- Fixed jaw, guide and handle of an adjustable wrench; 200,000 a year.
- Datum: X along the rails from the fixed flat, Y from the rails toward the handle.
- Sliding jaw: travel 33 mm; bar 9.8 mm wide, flat lips at Y 7.56, round top at Y 14.34; web 5.88 mm. Closed, the web's edge leaves the flat at X 0, Y −8.3 in a 4.8 mm hollow radius, then runs straight from X −2.4, Y −4.1 to X −16.5, Y 4.
- Worm: 16.5 mm across, 17.2 long, axis at Y 20, thrusting at X 34.5, turned by thumb; 0.3 mm end play.
- Worm's pin: 4.9 mm, with a 5.05 to 5.11 mm press end.
- Grip: moulded on, 76 to 192 mm down a line from X 14.5, leaning 21° toward +X.
- Loads at the proof torque, 508 N m on a 28.58 mm hexagon: 30.8 kN on the flat at Y −24.8; 30.8 kN from the worm; 39 kN pull on the bar's lips.
- Head at most 16.9 mm thick, tips 11.1.
- Damp storage; hangs on a 12 mm hook.

Thick head, thin handle and high load point to one drop forging in 42CrMo4, hardened to about 48 HRC and nickel plated. It parts in the middle plane with 5° of draft.

The guide is a keyhole broached right through. Its lips lie square to the 39 kN pull, so the bar can't wedge the 6 mm slot open. The window is 17.5 mm long for the worm and its end play. Its two corners beside the guide have 2.6 mm radii, because the load turns there, and the post that takes the thrust is about 10 mm wide.

The fixed flat runs into a 7 mm root radius. A slanting 6 mm notch with a round bottom lets the web in when the jaws close. The pin bore is reamed to 5 mm and ends blind, which leaves the head whole on that side.

A shallow pocket in each face of the tang keys the grip. The hanging hole is 13.5 mm at its narrowest.

The part in FreeCAD (millimetres):

```python
"""Frame."""

import FreeCAD as App
import Part
from FreeCAD import Vector
from math import copysign, cos, radians, sin, tan

JAW_DEPTH, JAW_TAPER = 29.3, 4.5  # the jaws are kept thick for the proof torque
ROOT_SLOPE, ROOT_R = tan(radians(30)), 7  # the fixed root follows the hexagon's next flat, and the sliding one runs parallel to it; the fixed one is well rounded for the proof torque
ROOT_X, JAW_ROOT_X = 7, 10.5  # where the fixed and the sliding root meet the rails
NOTCH_Y, NOTCH_ANGLE = -7.7, 40  # a slanting, round-bottomed notch in the fixed root takes the web when the jaws close
NOTCH_L, NOTCH_H = 14, 11  # along its axis, and up from there
SCALE_MM, TICK_DEPTH, TICK_LENGTHS = 30, 0.2, {10: 4.5, 5: 3.2, 1: 2}
DRAFT, EDGE_R = 5, 0.6
STOCK, BROACH_STOCK, GRIND_STOCK = 1.6, 1, 0.3
HEAD_Y, HEAD_H, RAIL_END = 11.7, 8.4, 48  # where the ground face ends, and the rails
STEPS = [(12.7, 7.7), (17.2, 7.7), (18.2, 6.7), (76, 3.9, 50), (215, 3.2)]
HEAD_OUTLINE = [(-21.2, 11.3, 18), (-15.2, -13.5, 60), (-2.8, -JAW_DEPTH, 4), (STOCK, -JAW_DEPTH, 2), (STOCK, -5.5, 3),
                (8.5, -STOCK, 3), (RAIL_END, -STOCK, 1.8), (45, 12, 30)]  # the post beside the window is kept stout for the proof torque
HEAD_ANGLE, HANDLE_X = 21, 14.5
HANDLE = App.Placement(Vector(HANDLE_X, 0, 0), App.Rotation(Vector(0, 0, 1), 90 - HEAD_ANGLE))  # its X runs down the handle
NECK_LEFT, NECK_RIGHT = (47, 65), (53, 60)  # where the tang's edges turn into the head, and the radius
TAIL_X, TAIL_R, TANG_TAPER = 207.5, 14.5, 1.7
HOLE_PROFILE = [(0, 0), (6.75, 0), (6.95, 1.2), (10.5, 3.5), (0, 3.5)]  # the hanging hole
WINDOW_X0, WINDOW_X1, WINDOW_Y0, WINDOW_Y1 = 17, 34.5, 12.2, 29.5
WINDOW_R, WINDOW_FOOT_R = 1.5, 2.6  # the load turns round the two corners beside the guide
WINDOW_LAND, WINDOW_FLARE, WINDOW_NOTCH = 5.5, 1.8, 2.8
WINDOW_LEDGE = 1.6  # forged, so that the guide is drilled in solid metal, and then cut away
PANEL_OUTLINE = [(18, 28, 1), (33.2, 28, 1), (44.3, 62.8, 2), (32.8, 62.8, 6.5)]
PANEL_FLOOR, PANEL_DRAFT = [(20, 1.5), (29, 1.5), (31.2, 2.8), (35.5, 3.7), (75, 2.5)], 33
KEY_XS, KEY_D, KEY_H, KEY_R, KEY_DRAFT = (96, 174), 14, 2.2, 1.5, 25  # a long pocket in each face keys the grip and lightens the tang
GUIDE_Y, GUIDE_D, SLOT_Y, SLOT_W = 10.4, 8, -1.2, 6
GUIDE_LEAN = radians(18)  # the flanks lean in from the lips to the round roof, so that the cheeks thicken toward the window
LIP_Y, LIP_R, FLANK_R, SLOT_R = 7.5, 0.45, 0.5, 1
WORM_Y = 20
PIN_HOLE, PIN_HOLE_X, PIN_MOUTH_X = 5, 10, 44  # as reamed, and where its countersink begins
PIN_DRILL, PIN_DRILL_X, DRILL_POINT = 4.8, 8, 0.3  # as drilled to the point, and the cone's length in diameters


def face_h(y):
    """Half the thickness between the ground faces."""
    return HEAD_H + (y - HEAD_Y) * tan(radians(JAW_TAPER))


def on_handle(x, y=0):
    p = HANDLE.multVec(Vector(x, y, 0))
    return p.x, p.y


def tang_edge(x, side):
    return on_handle(x, side * (TAIL_R - (TAIL_X - x) * sin(radians(TANG_TAPER))) / cos(radians(TANG_TAPER)))


def rounding(before, corner, after, inset=0):
    """Start, middle and end of a corner's arc, on a counterclockwise outline that is set in."""
    if len(corner) == 2:
        return [corner]
    r = corner[2]
    p, a, b = (Vector(c[0], c[1], 0) for c in (corner, before, after))
    a, b = (a - p).normalize(), (b - p).normalize()
    half = a.getAngle(b) / 2
    centre = p + (a + b).normalize() * (r / sin(half))
    points = [p + a * (r / tan(half)), centre + (p - centre).normalize() * r, p + b * (r / tan(half))]
    scale = 1 - inset / r * copysign(1, b.cross(a).z)  # a hollow corner widens as the outline shrinks
    arc = [centre + (q - centre) * scale for q in points]
    return [(q.x, q.y) for q in arc]


def roundings(corners, inset=0):
    """The arcs of all corners between the first and the last."""
    return [rounding(*three, inset) for three in zip(corners, corners[1:], corners[2:])]


def closed(arcs, plane="XY", z=0):
    """An outline that runs straight from arc to arc; a single point is a sharp corner."""
    arcs = [[Vector(z, u, v) if plane == "YZ" else Vector(u, v, z) for u, v in arc] for arc in arcs]
    edges = []
    end = arcs[-1][-1]
    for arc in arcs:
        edges.append(Part.LineSegment(end, arc[0]).toShape())
        if len(arc) > 1:
            edges.append(Part.Arc(*arc).toShape())
        end = arc[-1]
    return Part.Wire(edges)


def rounded(corners, plane="XY", z=0, inset=0):
    return closed(roundings([corners[-1], *corners, corners[0]], inset), plane, z)


def slot(start, end, r, plane="XY", z=0):
    """A round-ended outline between two centres on the plane's first axis."""
    return closed([[(end, -r), (end + r, 0), (end, r)], [(start, r), (start - r, 0), (start, -r)]], plane, z)


def both_ways(outline, reach):
    """An outline extruded to both sides of its plane."""
    return Part.Face(outline).translated(reach * -1).extrude(reach * 2)


def under(profile):
    """All that lies under a profile of heights along Y."""
    return both_ways(rounded([(profile[0][0], -1), (profile[-1][0], -1), *profile[::-1]], "YZ"), Vector(120, 0, 0))


def frame_outline(z):
    """The forging's outline at a height, with its draft."""
    inset = z * tan(radians(DRAFT))
    corners = [tang_edge(TAIL_X, 1), (*tang_edge(NECK_LEFT[0], 1), NECK_LEFT[1]), *HEAD_OUTLINE,
               (*tang_edge(NECK_RIGHT[0], -1), NECK_RIGHT[1]), tang_edge(TAIL_X, -1)]
    r = TAIL_R - inset
    end, half_width = TAIL_X - r * sin(radians(TANG_TAPER)), r * cos(radians(TANG_TAPER))
    tail = [on_handle(end, -half_width), on_handle(TAIL_X + r), on_handle(end, half_width)]
    return closed([*roundings(corners, inset), tail], z=z)


def normal_z(face):
    u0, u1, v0, v1 = face.ParameterRange
    return face.normalAt((u0 + u1) / 2, (v0 + v1) / 2).z


def forged(profile):
    """What the upper die forms: an outline with draft, under a profile, its edge rounded."""
    blank = Part.makeLoft([frame_outline(z) for z in (0, HEAD_H + 1)], True, True)
    half = blank.common(under(profile))
    tops = [e for f in half.Faces if normal_z(f) > 0.5 for e in f.Edges]
    walls = [e for f in half.Faces if 0 < normal_z(f) < 0.5 for e in f.Edges]
    return half.makeFillet(EDGE_R, [e for e in tops if any(e.isSame(w) for w in walls)])


def ground_off():
    """What the wheel takes off the two faces of the head."""
    outline = rounded([(-35, face_h(-35)), (15, face_h(15)), (15, 10), (-35, 10)], "YZ")
    upper = both_ways(outline, Vector(60, 0, 0))
    return upper.fuse(upper.mirror(Vector(0, 0, 0), Vector(0, 0, 1)))


def window(grow=0, notch=0, foot=WINDOW_FOOT_R, z=0):
    x0, x1, y0, y1 = WINDOW_X0 - grow, WINDOW_X1 + grow, WINDOW_Y0 - grow - notch, WINDOW_Y1 + grow
    return rounded([(x0, y0, foot), (x1, y0, foot), (x1, y1, WINDOW_R), (x0, y1, WINDOW_R)], z=z)


def keyhole():
    """The guide's section in Y and Z."""
    slot_z, bar = SLOT_W / 2, GUIDE_D / 2
    roof_y, roof_z = GUIDE_Y + bar * sin(GUIDE_LEAN), bar * cos(GUIDE_LEAN)
    side = [(SLOT_Y, slot_z, SLOT_R), (LIP_Y, slot_z, LIP_R), (LIP_Y, roof_z + (roof_y - LIP_Y) * tan(GUIDE_LEAN), FLANK_R), (roof_y, roof_z)]
    corners = [(y, -z, *r) for y, z, *r in side[::-1]] + side
    roof = [(roof_y, roof_z), (GUIDE_Y + bar, 0), (roof_y, -roof_z)]
    return closed([*roundings(corners), roof], "YZ")


def tick(x, length):
    half_width = 1.5 * TICK_DEPTH
    top = half_width * tan(radians(60))
    taper = radians(JAW_TAPER)
    tip = Vector(x, length, face_h(length) - TICK_DEPTH)
    rise = Vector(0, -sin(taper), cos(taper)) * top
    across = Vector(half_width, 0, 0)
    section = Part.Face(Part.makePolygon([tip, tip + rise + across, tip + rise - across, tip]))
    return section.extrude(Vector(0, -cos(taper), -sin(taper)) * (length + 1))


def frame_forging():
    # sunk in the neck, and bevelled toward the worm for the thumb
    panel_z = PANEL_FLOOR[0][1] - 0.1
    panel = Part.makeLoft(
        [
            rounded(PANEL_OUTLINE, z=panel_z),
            rounded(PANEL_OUTLINE, z=panel_z + HEAD_H, inset=-HEAD_H * tan(radians(PANEL_DRAFT))),
        ],
        True,
        True,
    ).cut(under(PANEL_FLOOR))
    pocket = Part.makeLoft(
        [
            slot(*KEY_XS, KEY_D / 2, z=KEY_H),
            slot(*KEY_XS, KEY_D / 2 + 2 * tan(radians(KEY_DRAFT)), z=KEY_H + 2),
        ],
        True,
        True,
    )
    floor = min(pocket.Faces, key=lambda f: f.CenterOfMass.z)
    pocket = pocket.makeFillet(KEY_R, floor.Edges)
    pocket.Placement = HANDLE
    opening = Part.makeLoft(
        [
            window(-STOCK, -WINDOW_LEDGE),
            window(-BROACH_STOCK, z=WINDOW_LAND),
            window(WINDOW_FLARE, WINDOW_NOTCH, WINDOW_R, z=HEAD_H + 0.5),
        ],
        True,
        True,
    )
    hole_section = Part.Face(Part.makePolygon([Vector(x, 0, z) for x, z in [*HOLE_PROFILE, HOLE_PROFILE[0]]]))
    hanging_hole = hole_section.revolve(Vector(0, 0, 0), Vector(0, 0, 1), 360).translated(Vector(*on_handle(TAIL_X), 0))
    half = (
        forged([(y, face_h(y) + GRIND_STOCK) for y in (-35, HEAD_Y - GRIND_STOCK)] + STEPS)
        .cut(panel)
        .cut(opening)
        .cut(hanging_hole)
        .cut(pocket)
    )
    return half.fuse(half.mirror(Vector(0, 0, 0), Vector(0, 0, 1)))


# the mouth with its flat, root and rails
mouth = both_ways(
    rounded([(0, -35), (55, -35), (55, 0), (ROOT_X, 0, ROOT_R), (0, -ROOT_X * ROOT_SLOPE, ROOT_R)]), Vector(0, 0, 10)
)

notch = both_ways(slot(NOTCH_Y, NOTCH_Y + NOTCH_H, SLOT_W / 2, "YZ"), Vector(NOTCH_L, 0, 0)).rotated(
    Vector(0, NOTCH_Y, 0), Vector(0, 0, 1), -NOTCH_ANGLE
)

# pin bore, countersunk, and blind beyond the window
pin_profile = [(PIN_DRILL_X, 0), (PIN_MOUTH_X + 1.5, 0), (PIN_MOUTH_X + 1.5, PIN_HOLE / 2 + 1.5), (PIN_MOUTH_X, PIN_HOLE / 2), (PIN_HOLE_X, PIN_HOLE / 2),
               (PIN_HOLE_X, PIN_DRILL / 2), (PIN_DRILL_X + DRILL_POINT * PIN_DRILL, PIN_DRILL / 2), (PIN_DRILL_X, 0)]
pin_section = Part.Face(Part.makePolygon([Vector(x, WORM_Y + r, 0) for x, r in pin_profile]))
pin_bore = pin_section.revolve(Vector(0, WORM_Y, 0), Vector(1, 0, 0), 360)

lengths = [max(length for step, length in TICK_LENGTHS.items() if k % step == 0) for k in range(SCALE_MM + 1)]
scale = Part.makeCompound([tick(JAW_ROOT_X + k, length) for k, length in enumerate(lengths)])  # read at the sliding jaw's root

frame = (
    frame_forging()
    .cut(ground_off())
    .cut(mouth)
    .cut(both_ways(window(), Vector(0, 0, 10)))  # the worm's window
    .cut(both_ways(keyhole(), Vector(RAIL_END + 2, 0, 0)))
    .cut(notch)
    .cut(pin_bore)
    .cut(scale)
    .removeSplitter()
)

result = frame
Part.show(result)
```
